This is the underside of a drone's right inner wing, 1,002.8 mm long. The chord runs from 635 mm at the root to 517 mm, trailing edge straight and square to the root. The section is NACA four-digit, 13% thick with 3% camber. Ribs and a foam liner are bonded 0.65 mm inside the surface, and the upper skin meets it on the chord plane. The foam is 3 mm thick and faced inside with 0.3 mm glass cloth, and pads tie it to the spars between the ribs.

Things that pass through, as distance outboard of the root end and ahead of the trailing edge:
- two boom lugs, 20 mm across by 30 mm along the chord: 725.4 and 462.5; 725.4 and 143.7
- a row of leads, 35 mm along the chord: 690.4 and 510
- an M5 screw with an 8.5 mm head: 793.9 and 327.5
- a hand opening to a fuse block, centred at 543.4 and 485, closed by a 112 × 90 mm cover with four M3 screws on 98 × 56 mm, long side spanwise

Air load averages 1.1 kPa at 3 g. Spray and grit come from below. Forty a year.

Everything that joins wing to boom comes through this surface, so the openings decide it more than the loads do. The faced foam and the ribs carry the air load, and the sheet can be 0.5 mm ASA with 0.15 mm left for glue.

I vacuum-form it and rout all windows in one plan view, so they line up with parts that arrive from straight below. The lug windows are 24 × 34 mm, 2 mm clear all round. The leads get a 22 × 44 mm slot with 10 mm corners, which won't start a tear. A 12 mm hole passes the screw's head. Left open, that hole would let spray and grit into the wing, so I close it with a 25 mm disc of weatherproof tape, which laps the skin by 6.5 mm all round. A fresh disc goes on each time the screw has been tightened.

The hand opening is 84 × 76 mm. The cover then laps it by 14 mm at the ends, where the screws are, and by 7 mm along the sides. The 3.4 mm screw holes are drilled square to the skin, so the cover pulls down flat.

CAD program (CadQuery, mm):

```python
"""Starboard inner lower skin. x runs to port from the aircraft's middle, y aft, and z up from the chord plane.
The root end lies at x = -286.6 and the trailing edge at y = 530."""

import math
import cadquery as cq

BUTT_GAP = 0.08
SKIRT = 8  # the wing's half body reaches 3 more than this past the chord plane, before it is trimmed
SKIN = 0.5
ROOT_X = 286
JOINT_X = 1290
ROOT_LEAD, TRAIL_Y, SWEEP, INCIDENCE, DROOP, WING_Z = -105, 530, 6.7, 1.6, 0.8, 623
WING_FOIL = (0.13, 0.03)
TRAIL_EDGE = 0.6
JOINT_GAP = 0.6
OUTER_SPAR_AT = (215, 10)
SPAR_SWEEP = 3.4
COLLAR_X = 1080
BOOM_BOLT_YS = (67, 386)
LUG_TOP = 606
DROP_WAY = (977, 20, 22, 44)
JUNCTION_COVER_AT = (830, 45)
SERVO_WINDOW = (84, 76)
COVER_SCREWS = (98, 56)
BOOM_X = 1012
LUG_LONG = 30
LUG_WIDE = 20
WING = cq.Location((0, 0, WING_Z), (1, 0, 0), -INCIDENCE)
OUTER = WING * cq.Location((JOINT_X, 0, 0), (0, 1, 0), DROOP) * cq.Location((-JOINT_X, 0, 0))


def under(height, x, y):
    """A place on a lower surface whose z is height(x, y): its own z points down."""
    along, aft = (cq.Vector(u, v, height(x + u, y + v) - height(x, y)) for u, v in ((1, 0), (0, 1)))
    return cq.Plane((x, y, height(x, y)), along + aft, aft.cross(along))


def lead_y(x):
    return ROOT_LEAD + (x - ROOT_X) * math.tan(math.radians(SWEEP))


def foil_height(chord, foil, u):
    """The lower surface of a NACA four-digit thickness on a parabolic camber line, at the share u of the chord."""
    half = 5 * foil[0] * (0.2969 * u ** 0.5 - 0.126 * u - 0.3516 * u ** 2 + 0.2843 * u ** 3 - 0.1036 * u ** 4)
    return chord * (4 * foil[1] * u * (1 - u) - half) - TRAIL_EDGE * u


def foil_side(lead, chord, foil, inset, end):
    """y and z of the lower surface of an aerofoil from its nose to y = end."""
    last = (end - lead) / chord
    points = [(lead + inset, 0)]
    for k in range(1, 19):
        u = last * (1 - math.cos(k * math.pi / 36))
        high, ahead, behind = (foil_height(chord, foil, v) for v in (u, u * 0.999, u * 1.001))
        turn = math.atan2(behind - ahead, chord * u * 0.002)
        points.append((lead + u * chord - inset * math.sin(turn), high + inset * math.cos(turn)))
    return points


def half_foil(x, points):
    """The lower surface of an aerofoil as a section at x, bevelled at its end and closed a little past its chord line."""
    row = [cq.Vector(x, y, z) for y, z in points]
    top = SKIRT + 3
    curve = cq.Edge.makeSpline(row, parameters=list(range(len(row))))
    base = cq.Wire.makePolygon([
        row[-1],
        cq.Vector(x, row[-1].y + 1.5 * abs(row[-1].z - top), top),
        cq.Vector(x, row[0].y - 0.3, top),
        row[0],
    ])
    return cq.Wire.assembleEdges([curve, *base.Edges()])


def wing_body(x0, x1, inset):
    """The wing below its chord plane between two stations, run out past the trailing edge."""
    sections = [half_foil(x, foil_side(lead_y(x), TRAIL_Y - lead_y(x), WING_FOIL, inset, TRAIL_Y + 8)) for x in (x0, x1)]
    return cq.Workplane(obj=cq.Solid.makeLoft(sections))


def rectangle(x, y, wide, long, radius):
    return cq.Workplane("XY").box(wide, long, 200).edges("|Z").fillet(radius).translate((x, y, 0))


def grid(wide, long):
    return [(i * wide / 2, j * long / 2) for i in (1, -1) for j in (1, -1)]


def bore_at(place, d, deep=9):
    """A hole through a thin wall at a seat."""
    return cq.Workplane(place).cylinder(2 * deep, d / 2)


M3_HOLE = 3.4

OUTER_SPAR_LINE = OUTER * cq.Location((JOINT_X, *OUTER_SPAR_AT), (0, 0, 1), SPAR_SWEEP)  # its x runs along the spar
COLLAR = OUTER_SPAR_LINE * cq.Location((COLLAR_X - JOINT_X, 0, 0))
LOCK_SEAT = (WING.inverse * COLLAR).toTuple()[0]
LUG_YS = [(WING.inverse * cq.Location((BOOM_X, y, LUG_TOP))).toTuple()[0][1] for y in BOOM_BOLT_YS]


def inner_windows():
    """Openings in the inner skin: for the lugs, the leads, the junction and the spar's lock screw."""
    return [*(rectangle(-BOOM_X, y, LUG_WIDE + 4, LUG_LONG + 4, 3.5) for y in LUG_YS),
            rectangle(-DROP_WAY[0], *DROP_WAY[1:], 10),
            rectangle(-JUNCTION_COVER_AT[0], JUNCTION_COVER_AT[1], *SERVO_WINDOW, 8),
            cq.Workplane("XY").cylinder(200, 6).translate((-LOCK_SEAT[0], LOCK_SEAT[1], 0))]  # a 25 mm disc of tape closes this one once the screw is tight


def cover_seats(height, x, y):
    """Where the screws of a cover pass the lower skin."""
    return [under(height, x + u, y + v) for u, v in grid(*COVER_SCREWS)]


def wing_height(x, y):
    chord = TRAIL_Y - lead_y(x)
    return foil_height(chord, WING_FOIL, (y - lead_y(x)) / chord)


JUNCTION_COVER_SEATS = cover_seats(wing_height, *JUNCTION_COVER_AT)


def wing_skin(x0, x1, back, windows, seats):
    trim = cq.Workplane("XY").box(x1 - x0, 700, 100, centered=False).translate((x0, back - 700, -BUTT_GAP - 100))
    skin = wing_body(x0 - 5, x1 + 5, 0).intersect(trim).cut(wing_body(x0 - 10, x1 + 10, SKIN))
    for place in seats:
        skin = skin.cut(bore_at(place, M3_HOLE, deep=4))
    skin = skin.mirror("YZ")
    for window in windows:
        skin = skin.cut(window)
    return skin


INNER_PANEL = (ROOT_X + JOINT_GAP, JOINT_X - JOINT_GAP, TRAIL_Y)

result = wing_skin(*INNER_PANEL, inner_windows(), JUNCTION_COVER_SEATS)
```
